Between a swivel body and the grip cylinder above it, something has to close the cylinder, centre it and let a turning drawbar through. Heights count from the joint between the two housings.

- Above: a 20 mm cylinder bore. The piston comes down to +4 mm and rests there; air must still get under it.
- Below: a 24 mm bore, with a ball bearing's outer ring, 24 mm across, at -3.5 mm. The ring may lift by 0.1 mm at most.
- On the bearing's shaft, a circlip 18.1 mm across reaches up to -2 mm, and the shaft's 12 mm end to -1 mm. Both turn.
- The drawbar is 5 mm, slides 4.9 mm and turns. It must be sealed with little friction.
- Air at 8 bar pushes down with 236 N.
- 600 pieces a year.

All its neighbours are round and share one axis, so this is a stepped plug turned from aluminium bar. The upper step, 19.98 mm across and 4 mm high, centres the cylinder; the lower one, 23.98 mm across, enters the body. That centres one housing on the other; a dowel sets the angle.

The lower step is 3.4 mm deep and ends 0.1 mm above the bearing's outer ring. Air pressure can push the floor down onto that ring, which then carries the load. Two rooms in the underside, 19.6 and 13.5 mm across, clear the turning circlip and shaft end by 0.7 mm in height.

An O-ring outside seals the cylinder with 20% squeeze. The one round the drawbar gets only 12%, to keep friction low. A slot 2 mm wide and 0.5 deep across the top lets air under the resting piston.

The part in CadQuery (millimetres):

```python
"""Cylinder floor. Centres the grip cylinder on the swivel body, seals the drawbar and limits the fixed bearing's lift to 0.1"""

import cadquery as cq

BREAK = 0.3  # small lead-in
SLIP = 0.02  # locating clearance on a diameter
GLAND_W = 2
GLAND_H = 1.2
SLIDING_GLAND_H = 1.32  # 12% squeeze, for low friction on the drawbar
AIR_SLOT = (2, 0.5)  # lets air under a piston that lies on its stop
BODY_OVER = 18.5
UPPER_BEARING = (12, 24, 6)
UPPER_SEAT = 9
CYL_D = 20
CYL_FLOOR = 4
ROD_D, ROD_HOLE = 5, 5.1
FLOOR_PLAY, FLOOR_ROOMS = 0.1, ((19.6, 2.1), (13.5, 3.1))  # room for the shaft's circlip and end
FLOOR_SKIRT = BODY_OVER - UPPER_SEAT - UPPER_BEARING[2] - FLOOR_PLAY


def half_section(points):
    """The half section of a round piece, from (diameter, z) corners."""
    return cq.Workplane("XZ").polyline([(d / 2, z) for d, z in points]).close()


def gland(d, z, height=GLAND_H, outside=True):
    """The section of an O-ring groove with its middle at z, for a sealing face of diameter d."""
    floor, past = (d - 2 * height, d + 1) if outside else (d + 2 * height, d - 1)
    return half_section([(floor, z - GLAND_W / 2), (past, z - GLAND_W / 2), (past, z + GLAND_W / 2), (floor, z + GLAND_W / 2)])


FLOOR_GLAND = CYL_FLOOR / 2

skirt, spigot = UPPER_BEARING[1] - SLIP, CYL_D - SLIP
floor = (
    cq.Workplane("XY")
    .circle(skirt / 2)
    .extrude(-FLOOR_SKIRT)
    .union(cq.Workplane("XY").circle(spigot / 2).extrude(CYL_FLOOR))
    .faces("<Z or >Z")
    .edges()
    .chamfer(BREAK)
)
floor = floor.cut(cq.Workplane("XY", origin=(0, 0, -FLOOR_SKIRT)).circle(ROD_HOLE / 2).extrude(FLOOR_SKIRT + CYL_FLOOR))
for d, depth in FLOOR_ROOMS:
    floor = floor.cut(cq.Workplane("XY", origin=(0, 0, -FLOOR_SKIRT)).circle(d / 2).extrude(depth))
floor = floor.cut(gland(CYL_D, FLOOR_GLAND).revolve(360, (0, 0, 0), (0, 1, 0)))
floor = floor.cut(gland(ROD_D, FLOOR_GLAND, SLIDING_GLAND_H, outside=False).revolve(360, (0, 0, 0), (0, 1, 0)))
floor = floor.cut(cq.Workplane("XY", origin=(0, 0, CYL_FLOOR)).rect(2 * CYL_D, AIR_SLOT[0]).extrude(-AIR_SLOT[1]))

result = floor
```
